This part closes the drive end of a 12 Nm servo motor, carries its front bearing and bolts it to the machine. Stations run rearward from the mounting face; the shaft axis is the centre.

- Machine: 140 mm square face, four 11 mm holes on a 165 mm circle, pilot 110 j6 standing 3.5 mm forward.
- Shaft seal 52 by 7 mm, stations 3 to 10.
- Bearing 62 by 16 mm, stations 13 to 29, clamped from behind by a plate with three M4 screws on a 75 mm circle, at 90°, 210° and 330°.
- Housing: end face at station 12, 127 mm bore, sealed by an O-ring of 2 mm cord.
- Four M5 screws at (±57.3, ±40.2) enter 7.5 mm from station 12 and pull up to 7.9 kN each.
- A 3 mm dowel at (39, -56.5) stands 4 mm out of the housing.
- Winding: keep inside radius 45 behind station 27.
- Loads: 1.25 kN on the bearing, 43 Nm.
- IP65; 6,000 a year.

Seats for seal, bearing and housing must share one axis, and the rest is a flange with much air in it. At 6,000 a year a die pays, so I cast it in A380 and machine only seats, faces, holes and threads.

The flange is cored from behind to walls of 3 to 5 mm, but for 2.7 mm at the middle of each side and some 6 mm under the spigot, with bosses left round the bolts and screws. The web from the bearing sleeve out to the flange is 4 mm thick, with eight ribs in front and six behind.

Bearing seat and spigot both open to the rear, so they can be turned in one chucking. The spigot is 126.96 mm across, which leaves 0.04 mm of play. Its groove is 1.6 mm deep and squeezes the cord by a fifth. The sleeve ends at station 28.8, so the bearing stands 0.2 mm proud and the plate really clamps it.

The M5 holes are drilled 10.8 mm deep, which leaves 1.2 mm under the mounting face. The dowel's hole is 3.2 mm, because it only clocks the part.

The part in CadQuery (millimetres):

```python
"""Front shield."""

from math import cos, radians, sin
import cadquery as cq

FLANGE, FLANGE_T, FLANGE_R = 140, 12, 12
BOLT_CIRCLE, BOLT_HOLE = 165, 11
PILOT_D, PILOT_H = 110, 3.5
STOCK = 0.5  # on the machined faces of castings
LEAD_IN = 0.5
RECESS_D, RECESS_FLOOR, RECESS_BLEND = 101, 7, 2
HUB_D, HUB_FACE = 59, 3
RIBS, RIB_T, RIB_TOP = 8, 3, 4
PIN_HOLE_D, PIN_HOLE_DEPTH, PIN_CIRCLE = 4.2, 4, 66
PIN_ANGLES = (122.5, 235, 347.5)
PAD_D, PAD_DEPTH, PAD_STATION, PAD_PITCH = 8, 0.3, 6.5, 90  # datum pads on one edge of the flange
WEB_BACK, WEB_BORE, FACE_WALL = 11, 49, 4.5
FLANGE_RIM, SEAT_RING = 3.5, (67.3, 70.5)  # the housing stands on the ring between these radii
BOLT_BOSS_R, TIE_BOSS_R, DOWEL_BOSS_R = 9, 6, 4.5
FRONT_SLEEVE_D, FRONT_RIB_END = 71, 18
RETAINER_CIRCLE = 75
RETAINER_NIP = 0.2  # the bearing stands this far out of its sleeve, so that the retainer clamps it
FRONT_SPIGOT_D = 127
SPIGOT_L, SPIGOT_WALL = 9, 4.7
SHIELD_PLAY = 0.04
GROOVE_W = 2.7
GROOVE_DEPTH = 1.6
GROOVE_FROM = 2.5
TIE_CIRCLE = 140
TIE_ANGLE = 35
DOWEL_L = 8
DOWEL_AT = (39, -56.5)
DOWEL_HOLE = 3.2  # wider than the dowel, which only clocks the shield
FRONT_BEARING = (30, 62, 16)
SHAFT_SEAL = (30, 52, 7)  # DIN 3760
FRONT_BEARING_AT = 13
PITCH = {3: 0.5, 4: 0.7, 5: 0.8, 6: 1, 8: 1.25}  # ISO 261 coarse threads


def polar(r, angle):
    return r * cos(radians(angle)), r * sin(radians(angle))


def four(x, y):
    return [(x, y), (-x, y), (-x, -y), (x, -y)]


def three(circle, start):
    return [polar(circle / 2, start + 120 * k) for k in range(3)]


TIES = four(*polar(TIE_CIRCLE / 2, TIE_ANGLE))
BOLTS = four(*polar(BOLT_CIRCLE / 2, 45))
RETAINER_SCREWS = three(RETAINER_CIRCLE, 90)
FRONT_SLEEVE_END = FRONT_BEARING_AT + FRONT_BEARING[2] - RETAINER_NIP
TIE_TAP = (5, 9.6, 10.8)
RETAINER_TAP = (4, 9, 11)


def turned(points):
    """A round piece, from half its section through points (radius, z); a third number rounds that corner."""
    corners = [p[:2] for p in points]
    sketch = cq.Sketch().polygon(corners + corners[:1])
    for u, v, radius in (p for p in points if len(p) == 3):
        sketch.reset().vertices(cq.selectors.NearestToPointSelector((u, v, 0))).fillet(radius)
    return cq.Workplane("XZ").placeSketch(sketch.reset()).revolve(360, (0, 0, 0), (0, 1, 0))


def placed(piece, points, z):
    """Copies of a piece at points (x, y), all at height z."""
    return cq.Workplane(origin=(0, 0, z)).pushPoints(points).eachpoint(lambda loc: piece.moved(loc), True)


def tapped(d, thread, depth):
    """A blind tapped hole that runs down from z = 0, drilled flat."""
    core = (d - PITCH[d]) / 2
    return turned([(0, 0), (d / 2, 0), (d / 2, -thread), (core, -thread), (core, -depth), (0, -depth)]).val()


def spigot(d, root, way, play):
    """The finished contour of a spigot with its O-ring groove, from its shoulder to its end."""
    r = (d - play) / 2
    floor, near, far = d / 2 - GROOVE_DEPTH, GROOVE_FROM, GROOVE_FROM + GROOVE_W
    steps = [(r, 0), (r, near), (floor, near), (floor, far), (r, far), (r, SPIGOT_L - LEAD_IN), (r - LEAD_IN, SPIGOT_L)]
    return [(radius, root + way * z) for radius, z in steps]


def flange_pockets():
    """What is cored out of the flange from behind: a groove round the spigot, and the corners outside the housing's seat."""
    pockets = (
        cq.Sketch()
        .rect(FLANGE - 2 * FLANGE_RIM, FLANGE - 2 * FLANGE_RIM)
        .vertices().fillet(FLANGE_R - FLANGE_RIM).reset()
        .circle(SEAT_RING[1], mode="s")
        .push(BOLTS).circle(BOLT_BOSS_R, mode="s").reset()
        .circle(SEAT_RING[0])
        .circle(FRONT_SPIGOT_D / 2 + STOCK + 0.3, mode="s")
        .push(TIES).circle(TIE_BOSS_R, mode="s").reset()
        .push([DOWEL_AT]).circle(DOWEL_BOSS_R, mode="s").reset()
        .clean()
        .vertices().fillet(0.8).reset()
    )
    cores = cq.Workplane().placeSketch(pockets).extrude(FLANGE_T - FACE_WALL, taper=3)
    return cores.mirror("XY").translate((0, 0, FLANGE_T + STOCK))


def front_shield_casting():
    """Die-cast, and parted at the flange's rear face."""
    face, back, end = -STOCK, FLANGE_T + STOCK, FRONT_SLEEVE_END + STOCK
    pilot, recess, hub, sleeve = PILOT_D / 2 + STOCK, RECESS_D / 2, HUB_D / 2, FRONT_SLEEVE_D / 2
    seal, bearing, web = SHAFT_SEAL[1] / 2 - STOCK, FRONT_BEARING[1] / 2 - STOCK, WEB_BORE / 2 - STOCK
    seal_floor, shoulder = HUB_FACE + SHAFT_SEAL[2] - STOCK, FRONT_BEARING_AT + STOCK
    outer, inner, tip = FRONT_SPIGOT_D / 2 + STOCK, FRONT_SPIGOT_D / 2 - SPIGOT_WALL, back + SPIGOT_L
    shield = (
        cq.Workplane()
        .sketch().rect(FLANGE, FLANGE).vertices().fillet(FLANGE_R).reset().finalize()
        .extrude(back - face, taper=1)
        .mirror("XY")
        .translate((0, 0, back))
        .cut(cq.Workplane().circle(outer - 1).extrude(FLANGE, both=True))
    )
    # pilot, seal seat, bearing sleeve, web and spigot
    shield = shield.union(turned([
        (outer, face), (pilot + 0.2, face), (pilot, face - PILOT_H), (seal + 0.1, face - PILOT_H), (seal + 0.1, HUB_FACE - STOCK), (seal - 0.3, seal_floor), (web, seal_floor),
        (web - 0.3, back), (web - 0.2, shoulder), (bearing - 0.5, shoulder), (bearing + 0.2, end), (sleeve, end), (sleeve + 0.8, WEB_BACK, 1.5),
        (recess + 3, WEB_BACK, 1.5), (recess + 3.4, FACE_WALL, 1.5), (inner - 0.7, FACE_WALL, 1.5), (inner, tip), (outer - 0.1, tip), (outer + 0.2, back), (outer, back)]))
    # ribs behind the web, and bosses for the retainer's screws
    rear_ribs = (
        cq.Workplane()
        .polarArray((sleeve + inner) / 2, 30, 360, 6)
        .rect(inner - sleeve + 2, RIB_T - 0.4)
        .extrude(FRONT_RIB_END - FACE_WALL + 1, taper=-2.5)
        .mirror("XY")
        .translate((0, 0, FRONT_RIB_END))
    )
    shield = shield.union(rear_ribs)
    shield = shield.union(placed(cq.Solid.makeCone(4.8, 4.2, end - WEB_BACK + 1), RETAINER_SCREWS, WEB_BACK - 1))
    # the recess with its hub and ribs
    shield = shield.cut(turned([
        (0, face - PILOT_H), (recess + 0.1, face - PILOT_H), (recess - 0.7, RECESS_FLOOR, RECESS_BLEND), (hub + 0.3, RECESS_FLOOR, 0.8), (hub, HUB_FACE - STOCK), (0, HUB_FACE - STOCK)]))
    front_ribs = (
        cq.Workplane(origin=(0, 0, RIB_TOP))
        .polarArray((hub + recess) / 2, 0, 360, RIBS)
        .rect(recess - hub + 2, RIB_T - 0.4)
        .extrude(RECESS_FLOOR - RIB_TOP + 1, taper=-5)
    )
    shield = shield.union(front_ribs)
    # cored pockets and holes
    screw_core = cq.Solid.makeCone(1.1, 1.5, 8)
    pin_core = cq.Solid.makeCone(PIN_HOLE_D / 2 + 0.1, PIN_HOLE_D / 2 - 0.4, PIN_HOLE_DEPTH + 1)
    return (
        shield
        .cut(flange_pockets())
        .cut(placed(cq.Solid.makeCone(BOLT_HOLE / 2 - 0.4, BOLT_HOLE / 2 - 1, back - face), BOLTS, face))
        .cut(placed(screw_core, TIES, back - 8))
        .cut(placed(screw_core, RETAINER_SCREWS, end - 8))
        .cut(placed(pin_core, [polar(PIN_CIRCLE / 2, a) for a in PIN_ANGLES], RECESS_FLOOR - 1))
    )


pilot, seal, bearing, web = PILOT_D / 2, SHAFT_SEAL[1] / 2, FRONT_BEARING[1] / 2, WEB_BORE / 2
seal_floor, inner = HUB_FACE + SHAFT_SEAL[2], FRONT_SPIGOT_D / 2 - SPIGOT_WALL - 1
shield = front_shield_casting()
# mounting face and pilot
shield = shield.cut(turned([
    (FLANGE, 0), (pilot, 0), (pilot, LEAD_IN - PILOT_H), (pilot - LEAD_IN, -PILOT_H), (HUB_D / 2, -PILOT_H), (HUB_D / 2, -10), (FLANGE, -10)]))
# hub face, seal seat, bearing seat and the retainer's face
shield = shield.cut(turned([
    (0, 0), (HUB_D / 2 + 1, 0), (HUB_D / 2 + 1, HUB_FACE), (seal + LEAD_IN, HUB_FACE), (seal, HUB_FACE + LEAD_IN), (seal, seal_floor), (web, seal_floor),
    (web, FRONT_BEARING_AT), (bearing, FRONT_BEARING_AT), (bearing, FRONT_SLEEVE_END - LEAD_IN), (bearing + LEAD_IN, FRONT_SLEEVE_END),
    (inner, FRONT_SLEEVE_END), (inner, 40), (0, 40)]))
# joint face and spigot
shield = shield.cut(turned([
    (FLANGE, FLANGE_T), *spigot(FRONT_SPIGOT_D, FLANGE_T, 1, SHIELD_PLAY), (inner, FLANGE_T + SPIGOT_L), (inner, 25), (FLANGE, 25)]))
shield = (
    shield
    .cut(cq.Workplane().pushPoints(BOLTS).circle(BOLT_HOLE / 2).extrude(FLANGE, both=True))
    .cut(placed(tapped(*TIE_TAP), TIES, FLANGE_T))
    .cut(placed(tapped(*RETAINER_TAP), RETAINER_SCREWS, FRONT_SLEEVE_END))
    .cut(cq.Workplane(origin=(*DOWEL_AT, FLANGE_T)).circle(DOWEL_HOLE / 2).extrude(-(DOWEL_L / 2 + 0.5)))
)
pads = (
    cq.Workplane("YZ", origin=(FLANGE / 2 - PAD_DEPTH, 0, 0))
    .pushPoints([(PAD_PITCH / 2, PAD_STATION), (-PAD_PITCH / 2, PAD_STATION)])
    .circle(PAD_D / 2)
    .extrude(1)
)

result = shield.cut(pads)
```
